Design the upright pin on which the front caster of a 2.5 kg household robot swivels. Heights are in mm above the face inside the caster's fork on which the pin hangs the fork. The fork's bore is 4.15 wide and runs from 0 to 6.8. The robot's plastic socket begins at 7, is 4.2 wide at its top at 15.8, and carries two spring fingers whose lips stand 3.3 apart at 23.7 to 24.1 and have a ramp each way, widening to 4.2 at 22.7 and at 24.5. The pin is pushed in from below, must hold when the robot is lifted, and must come out at a firm pull. The caster's roller sits 6 off the swivel axis and may carry 150 N if a child steps on the nose. Floors may be damp. 150,000 a year.

With 150 N at 6 mm off the axis, the pin sees at most 900 N mm. On a 4 mm diameter that is 900 / 6.28 = 143 MPa, which headed low-carbon steel bears. A plastic pin of this size wouldn't.

The form is a plain shank with a 6.4 mm head, 1 mm thick, that carries the fork. This suits cold heading, which wastes almost no metal at this volume. The groove is then rolled in, 3.25 mm across and 1.9 mm wide, so the finger lips enter it with a little room. Its upper shoulder rests on the lips and overlaps them by 0.35 mm a side, enough to hold the caster and still let go. The tip has a 0.3 mm chamfer, which guides it into the fork's bore and the socket. The lips' lower ramps spread the fingers: they lie at 24° to the axis and the chamfer at 45°, so they ride on the 4 mm edge behind it. Zinc plating protects it from damp floors.

The part in CadQuery (millimetres):

```python
"""Caster stem. z = 0 is the top of its head, drawn 0.15 below the fork's face; CASTER_TOP and GRIP_Z are heights above the floor."""

import cadquery as cq

CASTER_TOP = 33.2
STEM_D, STEM_HEAD, GROOVE_D, GRIP_Z = 4, 6.4, 3.25, 50.6   # two fingers of the chassis grip the stem's groove

STEM_Z = CASTER_TOP - 7.15
STEM_GROOVE = (GRIP_Z - STEM_Z - 1.9, GRIP_Z - STEM_Z)
STEM_L = STEM_GROOVE[1] + 2

r, (low, high) = STEM_D / 2, STEM_GROOVE
result = (
    cq.Workplane("XZ")
    .polyline([(0, -1), (STEM_HEAD / 2, -1), (STEM_HEAD / 2, 0), (r, 0), (r, low), (GROOVE_D / 2, low), (GROOVE_D / 2, high), (r, high),
               (r, STEM_L - 0.3), (r - 0.3, STEM_L), (0, STEM_L)])
    .close()
    .revolve(360, (0, 0), (0, 1))
    .faces("<Z").edges().fillet(0.3)
)
```
